A condensing unit sits in a low duct under an ice cream freezer. Cool air must go through its condenser, and warm air must not come back round it. Design the wall that closes the duct around the condenser's face.

Datum: midway between the duct's sides, on top of the two skids that the unit stands on.

- The sides' inner faces are at x = ±250. They are 1.2 mm thick and are fitted after the wall. Each has slots 21 high and 1.5 wide, centred at heights 50 and 290.
- The roof's underside is at height 337.
- The skids reach inward to x = ±168; the floor is 10 mm below their tops.
- The condenser's face is 340 wide, from height 20 to 330, and lies 8 mm behind the wall. A foam strip 12 wide and 11 thick is to seal its edge.

It sees only a fan's draught, some damp and 50 °C. 200 a year.

The wall carries no load, so 1 mm stainless 304 is enough, and it stands the damp uncoated. It is one flat laser-cut plate, 499 mm wide and 336 mm high, which leaves 0.5 mm to each side and 1 mm under the roof. A plate of the full 337 mm would jam if the roof sat slightly low. The 1 mm gap at the top is about 0.6 % of the window's area.

The window is 316 x 286 mm. That is 12 mm smaller than the condenser's face all round, just the width of the foam strip. The strip is squeezed from 11 to 8 mm against the condenser and takes up its uneven edge.

Two tabs on each edge, 20 mm high, stand in the slots and end flush with the outside of the sides. Since the sides go on last, they trap the plate and no screws are needed.

The foot stands on the skids. Between them the plate alone leaves a slit of 336 x 10 mm open to the floor. It is about 4 % of the window's area, but would take a larger share of the air, since an open slit resists less than the condenser's fins, and warm air would come back through it. So a foam strip 336 long, 12 wide and 15 thick is stuck to the floor under the foot, before the freezer is set down. It fills the slit from skid to skid. The foot squeezes it to 10 mm, and the plate keeps its simple shape.

CAD program (build123d, mm):

```python
"""Freezer baffle."""

from functools import cache
from math import acos, sin, tan
from build123d import *

CUT = Mode.SUBTRACT
SHEET = 1.5
TUBE = 40
CASTER_H = 100
CASTER_PLATE_T = 10
BASE_Z = CASTER_H + CASTER_PLATE_T
FLOOR_T = 2
FLOOR_Z = BASE_Z + TUBE + FLOOR_T
FREEZER_AT = (-38, -180, 910)
FREEZER_X = 250
SKIN = 1.2
SKID_T = 10
SKID_Z = FLOOR_Z + SKID_T - FREEZER_AT[2]
BIG_UNIT = (420, 460, 330, 390, 400, 254, (235, 180, 220))
DUCT_TOP = -410
DECK_T = 1
BAFFLE_TABS = (50, 290)
GASKET = 12


def corners(points):
    """For each (x, y, radius) of a closed polygon: where its rounding starts, its middle, and where it ends."""
    for before, here, after in zip(points[-1:] + points[:-1], points, points[1:] + points[:1]):
        p, radius = Vector(*here[:2]), here[2] if len(here) > 2 else 0
        a, b = (Vector(*before[:2]) - p).normalized(), (Vector(*after[:2]) - p).normalized()
        half = acos(max(-1, min(1, a.dot(b)))) / 2
        yield (p + a * (radius / tan(half)), p + (a + b).normalized() * (radius / sin(half) - radius), p + b * (radius / tan(half))) if radius else (p, None, p)


def outline(*points):
    """A polygon of (x, y) or (x, y, corner radius)."""
    rounds, edges = list(corners(list(points))), []
    for (start, middle, end), following in zip(rounds, rounds[1:] + rounds[:1]):
        if middle is not None:
            edges.append(Edge.make_three_point_arc(start, middle, end))
        if (following[0] - end).length > 1e-6:
            edges.append(Edge.make_line(end, following[0]))
    return Face(Wire(edges))


def window(x0, x1, y0, y1, radius=0, mode=CUT):
    """A rectangle between four edges, cut from the open sketch."""
    add(outline((x0, y0, radius), (x1, y0, radius), (x1, y1, radius), (x0, y1, radius)), mode=mode)


def coil_face(unit, inset):
    """The face of a unit's condenser, x across and y up from its feet."""
    w, h = unit[0] / 2 - 40 - inset, unit[2] - inset
    return outline((-w, 20 + inset, 2), (w, 20 + inset, 2), (w, h, 2), (-w, h, 2))


def baffle(unit, half, high, t, tabs=()):
    """Parts the cold end of a duct from the warm one."""
    with BuildPart() as wall:
        with BuildSketch():
            add(outline((-half, 0), (half, 0), (half, high, SHEET), (-half, high, SHEET)))
            for z in tabs:
                window(-FREEZER_X - SKIN, FREEZER_X + SKIN, z - 10, z + 10, mode=Mode.ADD)
            add(coil_face(unit, GASKET), mode=CUT)
        extrude(amount=t)
    return wall.part


@cache
def make_freezer_baffle():  # its tabs stand in slots of both sides; a foam strip on the floor seals its foot between the skids
    return baffle(BIG_UNIT, FREEZER_X - 0.5, DUCT_TOP - DECK_T - SKID_Z - 1, DECK_T, BAFFLE_TABS)  # 1 of play under the roof


result = make_freezer_baffle()
```
